- What it does: connects a gas strut to the swinging front cover of a bench machine.
- It sits under a flat bar on the cover. The bar is 10 mm deep, front to back, and its underside has two M4 threads, 11 deep and 15 mm apart along the bar.
- Datum: the outboard thread, at the bar's underside.
- The strut's eye turns on a 6 mm shoulder screw with an M5 x 8 thread. The screw's axis runs along the bar, 13 mm below the datum and 5 mm behind it. Its shoulder bears 16 mm outboard of the datum, and the eye's middle is 5 mm further out.
- The cover's pane is 5 mm in front of the datum.
- The strut pushes with 200 N: toward the bar when the cover is shut, and away from it, slanted 18° toward the pane, when open at 150°. In between, the push turns from the one to the other by way of straight toward the pane.
- One for each of 200 machines a year.

As the cover opens, the strut tries to tear this part off the bar, hardest at about 108°, and that case sets the fixing. A plain block, 37 long, 17 deep and 21 high, is sawn from 25 x 20 bar of 6063-T6, milled to section, drilled and tapped.

Two M4 x 30 screws pass up through its full height and enter the bar by 9 mm. The block's long edges are rounded by 1 mm, so it tips about a line 3.5 mm in front of the screws. The strut's screw lies 8.5 mm behind that line and 13 mm below it, which makes an arm of 15.5 mm. At about 108° the 200 N push square to this arm, so the screws share 200 x 15.5 / 3.5 = 886 N. At 150°, 190 N pull away from the bar and 62 push toward the pane, and the screws share (190 x 8.5 + 62 x 13) / 3.5 = 692 N. Even if the outboard screw took all of the 886 N, it would see 101 MPa.

The M5 thread in the end face is 10 deep for the 8 mm screw, with 5.5 mm of metal below it. The front face stops 0.5 mm short of the pane.

The part in build123d (millimetres):

```python
"""Strut lever, drawn where it sits in the machine with the cover shut: x runs along the bar, outboard toward -x, y toward the pane and z up.
The brief's datum lies at (-700, 767, 571)."""

import math
from functools import cache
from build123d import *

DEPTH = 772
HINGE_Z = 599
BAR_HIGH = 27
STRUT_HEAD = (762, 558)
LEVER_X = (-716, -679)
LEVER_SCREWS = [(-700, 767), (-685, 767)]
WAY = {"x": Vector(1, 0, 0), "y": Vector(0, 1, 0), "z": Vector(0, 0, 1)}
PITCH = {2: 0.4, 2.5: 0.45, 3: 0.5, 4: 0.7, 5: 0.8, 6: 1, 8: 1.25, 10: 1.5}
CLEAR = {2: 2.4, 2.5: 2.9, 3: 3.4, 4: 4.5, 5: 5.5, 6: 6.6, 10: 11}
CUT = Mode.SUBTRACT


def plane(axis, level):
    """The sketch plane across an axis. Sketches are drawn in (y, z), (x, z) or (x, y)."""
    return {"x": Plane.YZ.offset(level), "y": Plane.XZ.offset(-level), "z": Plane.XY.offset(level)}[axis]


def point(axis, level, spot):
    return plane(axis, level).from_local_coords(spot)


def facing(axis, way, level, spot):
    """The place that turns a piece's z along an axis, forward (1) or back (-1)."""
    return Plane(point(axis, level, spot), x_dir=WAY["y" if axis == "x" else "x"], z_dir=WAY[axis] * way).location


def outline(*corners):
    """A sketch through corners (u, v), or (u, v, radius) where one is rounded."""
    if sum(a[0] * b[1] - b[0] * a[1] for a, b in zip(corners, corners[1:] + corners[:1])) < 0:
        corners = corners[::-1]
    turns = []
    for k, corner in enumerate(corners):
        here = Vector(*corner[:2])
        if len(corner) < 3 or not corner[2]:
            turns.append([here])
            continue
        back, on = ((Vector(*corners[j % len(corners)][:2]) - here).normalized() for j in (k - 1, k + 1))
        half, radius = math.radians(back.get_angle(on)) / 2, corner[2]
        lead = radius / math.tan(half)
        turns.append([here + back * lead, here + (back + on).normalized() * (radius / math.sin(half) - radius), here + on * lead])
    edges = []
    for turn, following in zip(turns, turns[1:] + turns[:1]):
        if len(turn) == 3:
            edges.append(Edge.make_three_point_arc(*turn))
        if (following[0] - turn[-1]).length > 1e-6:
            edges.append(Edge.make_line(turn[-1], following[0]))
    return Face(Wire(edges))


def rect(u0, u1, v0, v1, radius=0):
    return outline((u0, v0, radius), (u1, v0, radius), (u1, v1, radius), (u0, v1, radius))


def disc(d, centre=(0, 0)):
    return Face(Wire.make_circle(d / 2, Plane((*centre, 0))))


def pad(axis, start, end, *sketches, mode=Mode.ADD):
    """Extrudes sketches along an axis from one level to another."""
    extrude([plane(axis, start) * s for s in sketches], amount=abs(end - start), dir=WAY[axis] * (end - start), mode=mode)


def cut(axis, start, end, *sketches):
    pad(axis, start, end, *sketches, mode=CUT)


def drill(axis, start, end, d, spots):
    cut(axis, start, end, *[disc(d, s) for s in spots])


def sink(axis, start, end, spots, *profile):
    """Holes with a stepped profile of (diameter, depth), from start toward end."""
    corners = [(0, 0), *[(d / 2, depth) for d, depth in profile], (0, profile[-1][1])]
    tool = Solid.revolve(Plane.XZ * outline(*corners), 360, Axis.Z)
    add([facing(axis, math.copysign(1, end - start), start, s) * tool for s in spots], mode=CUT)


def tap(axis, start, end, size, spots):
    """Blind threads from start to end, with the core hole three pitches deeper."""
    depth, core = abs(end - start), size - PITCH[size]
    sink(axis, start, end, spots, (size, 0), (size, depth), (core, depth), (core, depth + 3 * PITCH[size]))


LEVER_TOP = HINGE_Z - 1 - BAR_HIGH


@cache
def make_strut_lever():
    with BuildPart() as part:
        pad("x", *LEVER_X, rect(STRUT_HEAD[0] - 7.5, DEPTH - 0.5, LEVER_TOP - 21, LEVER_TOP, 1))
        drill("z", LEVER_TOP - 21, LEVER_TOP, CLEAR[4], LEVER_SCREWS)
        tap("x", LEVER_X[0], LEVER_X[0] + 10, 5, [STRUT_HEAD])
    return part.part


result = make_strut_lever()
```
